Each band of our bracelet ends in a frame: two end links, one of each hand, with a clasp bar across their free ends. This is the left-hand one, 40,000 a year. Seen from its outer flank with the skin side down, the clasp bar is on the right.

Datum is the pin at the other end. That pin is 1.1 mm in diameter and 10.8 mm long, with ridged ends 1.15 mm over the crests. It must set the two links 7.0 mm apart; the outer flanks are 12 mm apart. A centre link swings on it and reaches 1.25 mm toward the clasp when straight.

The clasp bar is 1.5 mm in diameter and 7.0 mm long between shoulders. Its ridged ends are 1.3 mm over the crests and 2.4 mm long. Between bar and centre link, a clasp cover 4.05 mm deep must pass through.

Behind the datum pin, the next link in our row has its pin 3.3 mm away, and both must swing. The pair carries 100 N, in salt water and on skin. Keep it under 4 mm thick.

The clasp cover sets the length. Centre link, cover and half the bar need 1.25 + 4.05 + 0.75 = 6.05 mm, so I put the bar 6.4 mm from the pin and leave 0.35 mm to thread it.

The two ends are held differently. The pin goes into a blind hole, 1.05 mm across and 1.9 mm deep, and stands on its flat floor; that spaces the links at 7.0 mm and keeps the outer flank plain there. The bar has its own shoulders for spacing, so its hole goes right through at 1.2 mm, 0.1 mm under the ridges. The link is 2.5 mm wide, so the bar's end stays 0.1 mm below the flank.

It is milled and drilled on 316L flat bar and slit off. The section is flat to the skin and 3 mm high, with a shallow dome over its 8.9 mm length. Each end runs 1.25 mm past its hole, with rounded corners that let the next link swing.

CAD program (FreeCAD, mm):

```python
"""Left end link.

The origin is midway between the holes, on the inner flank. The datum pin is at x = -3.2 and the
clasp bar at x = 3.2; y points away from the skin and z toward the outer flank.
"""

import FreeCAD as App
import Part
from FreeCAD import Vector

SIDE_W = 2.5
EDGE_R = 0.15  # tumbled and polished edges
END_SPAN = 6.4
OVERHANG = 1.25  # pin to the end of the link
LINK_H, PIN_H = 3, 1.2  # crown and pins, above the wrist side
END_SHOULDER = 1.8
SHOULDER_R, FOOT_R = 1.3, 0.5
BOTH_ENDS = [-1, 1]
LEFT_HAND = [1]
BORE = 1.2
BLIND_D, BLIND_DEPTH = 1.05, 1.9  # flat-bottomed


def link_section(span, shoulder, width):
    """Flat toward the wrist and domed outside."""
    x, y = span / 2 + OVERHANG, shoulder - PIN_H
    sides = Part.makePolygon(
        [Vector(-x, y, 0), Vector(-x, -PIN_H, 0), Vector(x, -PIN_H, 0), Vector(x, y, 0)]
    )
    dome = Part.Arc(Vector(x, y, 0), Vector(0, LINK_H - PIN_H, 0), Vector(-x, y, 0)).toShape()
    link = Part.Face(Part.Wire(sides.Edges + [dome])).extrude(Vector(0, 0, width))

    uprights = [e for e in link.Edges if e.BoundBox.ZLength > width / 2]
    link = link.makeFillet(SHOULDER_R, [e for e in uprights if e.CenterOfMass.y > 0])
    uprights = [e for e in link.Edges if e.BoundBox.ZLength > width / 2]
    return link.makeFillet(FOOT_R, [e for e in uprights if e.CenterOfMass.y < -PIN_H / 2])


span = END_SPAN
shoulder = END_SHOULDER
width = SIDE_W
through = LEFT_HAND

body = link_section(span, shoulder, width)
flank_edges = [e for e in body.Edges if e.BoundBox.ZLength < width / 2]
body = body.makeFillet(EDGE_R, flank_edges)
for end in BOTH_ENDS:
    pin = Vector(end * span / 2, 0, 0)
    if end in through:
        body = body.cut(Part.makeCylinder(BORE / 2, width, pin))
    else:
        body = body.cut(Part.makeCylinder(BLIND_D / 2, BLIND_DEPTH, pin))

result = body
Part.show(result)
```
